This is the central housing of a small right-angle gearhead. Two shafts meet in it at 90°. Distances run from the point where their axes cross.

- Output axis: bearing 22 x 7 from -25 to -18, with a 0.8 mm wave washer behind it; bearing 35 x 10 from 21.5, held outward through a 0.5 mm shim; bearing 37 x 9 from 35.5 to 44.5.
- Output housing: bore 52, end face at 35, four radial M4 screws at 39.6.
- Motor axis: two bearings 35 x 10 from 21.5 to 41.5, then a 1 mm shim. Adapter: bore 44 with its floor at 42.5 on that shim, face at 40, four M4 screws at ±24.5 along the output axis and ±11 across it.
- Two meshing bevel gears, 32.4 mm over their tips, turn inside.
- Loads: 590 N at the first motor-side bearing, 360 N at the 37 mm bearing, 129 N outward thrust at the 35 mm bearing on the output axis; on the motor axis the adapter takes it.
- Neighbours are 60 mm across; stand no more than 2 mm outside them.
- Keep grease in and dust out; sealant closes both joint faces and the radial screws, whose holes run through to the 37 mm bearing. 2,000 a year.

Almost every surface here locates a bearing or a neighbour, so I mill the block from 6061-T6 and turn each pilot in one chucking with the seats behind it. That keeps the bearings in line with the joints.

Without its pilots the body is 60 mm high, 65 mm along the output axis and 70 mm along the motor axis, with 5 mm chamfers. The output bores step up toward their mouth, 22, 33, 35 and 37 mm, so everything enters from one side. A wall of 4.2 mm closes the back. The 35 mm seat has a groove for the circlip that the shim bears on. Its floor lies 0.3 mm behind the bearing, so the shim and not the floor sets the gear.

On the motor side the bearings stand on a floor at 21.5, and the 32.8 mm bore in front clears the gear by 0.2 mm a side. The 52 mm spigot is 9.5 mm long with a 7.5 mm wall, enough to take the radial screws round the 37 mm bearing. Both pilots are 0.02 mm under their bores.

CAD program (FreeCAD, mm):

```python
"""Gear block."""

import math

import FreeCAD as App
import Part
from FreeCAD import Vector

LEAD = 0.3  # lead-in chamfer
REGISTER = 0.02  # a pilot is this much under its bore: H7/g6
PITCH = {2: 0.4, 2.5: 0.45, 3: 0.5, 4: 0.7, 5: 0.8}
BEARINGS = {"608": (8, 22, 7), "6000": (10, 26, 8), "6003": (17, 35, 10), "6203": (17, 40, 12), "6904": (20, 37, 9)}
CLIPS = {7: (6.7, 0.8, 1.4, 2.5), 10: (9.6, 1, 1.8, 3.3), 17: (16.2, 1, 2.3, 3.8),  # DIN 471
         26: (27.2, 1.2, 2.8, 3.8), 35: (37, 1.5, 3.4, 5.4), 40: (42.5, 1.75, 3.9, 5.8)}  # DIN 472
CLIP_PLAY = 0.1
WAVE_GAP = 0.8  # a wave washer as fitted
BLOCK = 60
HALF = BLOCK / 2
BLOCK_FRONT, BLOCK_NECK, BLOCK_CHAMFER = 35, 40, 5
SPIGOT_D, SPIGOT_END = 52, 44.5
NECK_PILOT_D, NECK_PILOT_END = 44, 42.3
CHAMBER_D, CHAMBER_BACK, CHAMBER_SIDE = 33, -18, 6
SEAT_D, SEAT_W = BEARINGS["6003"][1:]
SEAT_AT = 21.5
MESH_SHIM = 0.5
SHIM_RANGE = 0.3
SEAT_FLOOR = SEAT_AT - SHIM_RANGE
TAIL_D, TAIL_W = BEARINGS["608"][1:]
TAIL_FLOOR = CHAMBER_BACK - TAIL_W - WAVE_GAP
BLOCK_CLIP_AT = SEAT_AT + SEAT_W + MESH_SHIM
MOUTH_D, MOUTH_W = BEARINGS["6904"][1:]  # the 37 mm bearing floats in the spigot, in line with the other two on the output axis
CARRIER_HUB_AT = SPIGOT_END - MOUTH_W
MOUTH_AT = CARRIER_HUB_AT - 0.5
RADIAL_AT = 39.6
RADIAL_COUNT = 4
ADAPTER_SCREWS = [(x, y) for x in (-24.5, 24.5) for y in (-11, 11)]
ADAPTER_THREAD = 10


def polar(r, angle):
    return r * math.cos(math.radians(angle)), r * math.sin(math.radians(angle))


def contour(start, *lands, bore=False):
    """(radius, z) points of a stepped round from its lands (diameter, end[, chamfer]), with every outer corner chamfered."""
    points, way = [], -1 if bore else 1
    for k, (d, end, *size) in enumerate(lands):
        lead = size[0] if size else LEAD
        cuts = [min(lead, max(way * (d - lands[j][0]) / 2, 0)) if 0 <= j < len(lands) else lead for j in (k - 1, k + 1)]
        corners = [(d / 2 - way * cuts[0], start), (d / 2, start + cuts[0]), (d / 2, end - cuts[1]), (d / 2 - way * cuts[1], end)]
        points += corners
        start = end
    return [p for p, q in zip(points, [None] + points) if q is None or math.hypot(p[0] - q[0], p[1] - q[1]) > 1e-6]


def polygon(points):
    return Part.Face(Part.makePolygon(points + points[:1]))


def turn(outer, section):
    """Revolves an outer contour about the section's axis."""
    radial, axis = section
    points = [(0, outer[0][1]), *outer, (0, outer[-1][1])]
    return polygon([radial * r + axis * z for r, z in points]).revolve(Vector(0, 0, 0), axis, 360)


def clip_groove(seat, face, way):
    """(diameter, from, to) of a circlip's groove, which starts at face and runs the way given."""
    d, thickness = CLIPS[seat][:2]
    return (d, *sorted((face, face + way * (thickness + CLIP_PLAY))))


def holes(places, d, depth, way):
    """Holes that run from the places in the direction given."""
    return [Part.makeCylinder(d / 2, depth, place, way) for place in places]


def drill_depth(size, thread):
    return thread + 2 * PITCH[size]


def tapped(places, size, thread, way):
    """Blind threads, with the core hole that runs on below them."""
    return holes(places, size, thread, way) + holes(places, size - PITCH[size], drill_depth(size, thread), way)


ALONG_X = (Vector(0, 1, 0), Vector(1, 0, 0))  # sections of the block: radius, then distance along the output axis
ALONG_NECK = (Vector(1, 0, 0), Vector(0, -1, 0))  # the same toward the motor
BLOCK_BORE = contour(TAIL_FLOOR - 1, (TAIL_D, CHAMBER_BACK), (CHAMBER_D, SEAT_FLOOR, 0), (SEAT_D, MOUTH_AT), (MOUTH_D, SPIGOT_END, 0.5), bore=True)
NECK_BORE = contour(CHAMBER_SIDE, (CHAMBER_D - 0.2, SEAT_AT, 0), (SEAT_D, NECK_PILOT_END), bore=True)
BLOCK_GROOVE = clip_groove(SEAT_D, BLOCK_CLIP_AT - CLIP_PLAY, 1)  # the circlip bears on its outer flank

c = BLOCK_CHAMFER
outline = [(-HALF, -BLOCK_NECK), (HALF, -BLOCK_NECK), (HALF, -HALF), (BLOCK_FRONT, -HALF), (BLOCK_FRONT, HALF), (-HALF, HALF)]
block = polygon([Vector(x, y, -HALF) for x, y in outline]).extrude(Vector(0, 0, BLOCK))

# Chamfers round top and bottom; they stop at the two joint faces
for up in (1, -1):
    for side, start, end in ((1, -HALF, BLOCK_FRONT), (-1, HALF, BLOCK_FRONT)):
        corner = polygon([
            Vector(start, side * HALF, up * HALF),
            Vector(start, side * (HALF - c), up * HALF),
            Vector(start, side * HALF, up * (HALF - c)),
        ])
        block = block.cut(corner.extrude(Vector(end - start, 0, 0)))
    for side, start in ((-1, -HALF), (1, HALF)):
        corner = polygon([
            Vector(side * HALF, -start, up * HALF),
            Vector(side * (HALF - c), -start, up * HALF),
            Vector(side * HALF, -start, up * (HALF - c)),
        ])
        block = block.cut(corner.extrude(Vector(0, start - BLOCK_NECK, 0)))
    corner = polygon([
        Vector(HALF, -HALF, up * (HALF - c)),
        Vector(HALF, -HALF + c, up * HALF),
        Vector(HALF, -HALF, up * HALF),
    ])
    block = block.cut(corner.revolve(Vector(HALF, -HALF, 0), Vector(0, 0, 1), 90))
block = block.removeSplitter()

for d, start, end, section in ((SPIGOT_D, BLOCK_FRONT, SPIGOT_END, ALONG_X), (NECK_PILOT_D, BLOCK_NECK, NECK_PILOT_END, ALONG_NECK)):
    block = block.fuse(turn(contour(start - 1, (d - REGISTER, end, 0.5)), section))
block = block.removeSplitter()

# Gear chamber with the bearing seats of both axes
block = block.cut(turn([(TAIL_D / 2, TAIL_FLOOR), *BLOCK_BORE[2:]], ALONG_X))
block = block.cut(turn(NECK_BORE, ALONG_NECK))
d, start, end = BLOCK_GROOVE
block = block.cut(Part.makeCylinder(d / 2, end - start, Vector(start, 0, 0), Vector(1, 0, 0)))

drills = []
for k in range(RADIAL_COUNT):
    out = Vector(0, *polar(1, k * 360 / RADIAL_COUNT))
    drills += holes([Vector(RADIAL_AT, 0, 0) + out * HALF], 4, HALF - MOUTH_D / 2 + 1, out * -1)
drills += tapped([Vector(x, -BLOCK_NECK, z) for x, z in ADAPTER_SCREWS], 4, ADAPTER_THREAD, Vector(0, 1, 0))
for drill in drills:
    block = block.cut(drill)

result = block.removeSplitter()
Part.show(result)
```
